This board leans back 15° on a table and carries the mechanism and paper of a hand-turned drawing machine; 300 are needed a year. Heights run up its slope from the middle of the foot. At 200 mm a 32 mm journal, 3 mm long, must rest on centre with 0.2 mm of play, under about 3.5 N, with a cam of 67 to 79 mm radius close to each face. At 288 mm an M5 screw carries two arms, whose 5 mm follower pins reach into the board's plane 30 mm from that screw, 44° to 67° out from straight down on either side. A 148 mm wide sheet covers the lowest 105 mm, and a pen draws on it. From behind come a rib's 12 x 3 mm upright tenons at 20 and 102 mm on the centre line, and a foot ring's 6 x 3 mm tenons on the table, 60.6 mm to each side.

The loads are a few newtons, so what counts is the outline and the place of the holes. Laser-cut 3 mm plywood gives both without tooling and matches the journal's length.

The bore is 32.2 mm and centred at 200.1 mm, so the journal lies in its bottom exactly at 200 mm. Round the shaft the board narrows to a 100 mm waist, then to a 16 mm neck with 16 mm blends. The follower pins pass about 10 mm clear of it. An 18 mm crown surrounds the 4 mm pilot hole, in which the M5 screw forms its thread.

The lower panel is 148 mm across, as wide as the paper, and straight flanks join it to the waist. The rib's mortises have 0.2 mm of play. The ring's notches are open at the floor and 3.4 mm high.

The part in build123d (millimetres):

```python
"""Backboard."""

from math import asin, cos, degrees, radians, sin, sqrt, tan
from build123d import *

PLY = 3  # the sheets are sorted by thickness, 2.9 to 3.1
FIT = 0.2  # a slot is so much wider than its tenon
PILOT_D = 4
LEAN = 15
PANEL_HEIGHT, SHAFT_HEIGHT, SHOULDER_HEIGHT = 75, 200, 288
PANEL_D, CROWN_D = 148, 18
FOOT_H, FOOT_R = 27, 28  # the foot meets the panel in a notch
NECK_W, WAIST_D, BLEND = 16, 100, 16  # between the cams; the flanks carry the nib when an arm is lifted
JOURNAL_D, JOURNAL_PLAY = 32, 0.2  # waxed
RIB_TENONS, RIB_TENON_L = (20, 102), 12  # below and above the path of the nib
RING_X, RING_R, RING_FRONT_R, RING_W = -60, 90, 110, 20
RING_TENON_W = 6
RING_END_X = -PLY * tan(radians(LEAN))
RING_FRONT_Y = RING_FRONT_R - RING_R
RING_TENON_Y = sqrt((RING_FRONT_R - RING_W / 2) ** 2 - (RING_END_X - RING_X) ** 2) - RING_FRONT_Y


def polar(length, angle):
    return Vector(length * cos(radians(angle)), length * sin(radians(angle)))


SHOULDER, SHAFT, PANEL = Vector(0, SHOULDER_HEIGHT), Vector(0, SHAFT_HEIGHT), Vector(0, PANEL_HEIGHT)

upright = (Align.CENTER, Align.MIN)
toe = Vector(PANEL_D / 2, 0)
notch = Vector(sqrt((PANEL_D / 2) ** 2 - (PANEL_HEIGHT - FOOT_H) ** 2), FOOT_H)
# Straight flanks run tangent from the panel to the waist round the shaft
taper = degrees(asin((PANEL_D - WAIST_D) / 2 / (SHAFT_HEIGHT - PANEL_HEIGHT)))
flank = (PANEL + polar(PANEL_D / 2, taper), SHAFT + polar(WAIST_D / 2, taper))
with BuildPart() as board:
    with BuildSketch() as outline:
        with BuildLine():
            Line((0, 0), toe)
            RadiusArc(toe, notch, -FOOT_R)
            RadiusArc(notch, flank[0], -PANEL_D / 2)
            Line(*flank)
            CenterArc(SHAFT, WAIST_D / 2, taper, 90 - taper)
            mirror(about=Plane.YZ)
        make_face()
        Rectangle(NECK_W, SHOULDER_HEIGHT, align=upright)
        fillet(outline.vertices().group_by(Axis.Y)[-2], BLEND)
        with Locations(SHOULDER):
            Circle(CROWN_D / 2)
            Circle(PILOT_D / 2, mode=Mode.SUBTRACT)
        # The journal lies in the bottom of its bore, on the centre that the cams are cut for
        with Locations(SHAFT + Vector(0, JOURNAL_PLAY / 2)):
            Circle((JOURNAL_D + JOURNAL_PLAY) / 2, mode=Mode.SUBTRACT)
        # Mortises for the rib, notches for the ring
        with Locations(*[(0, height) for height in RIB_TENONS]):
            Rectangle(PLY + FIT, RIB_TENON_L + FIT, mode=Mode.SUBTRACT)
        with Locations((-RING_TENON_Y, 0), (RING_TENON_Y, 0)):
            Rectangle(RING_TENON_W + FIT, PLY + 2 * FIT, align=upright, mode=Mode.SUBTRACT)
    extrude(amount=PLY)

result = board.part
```
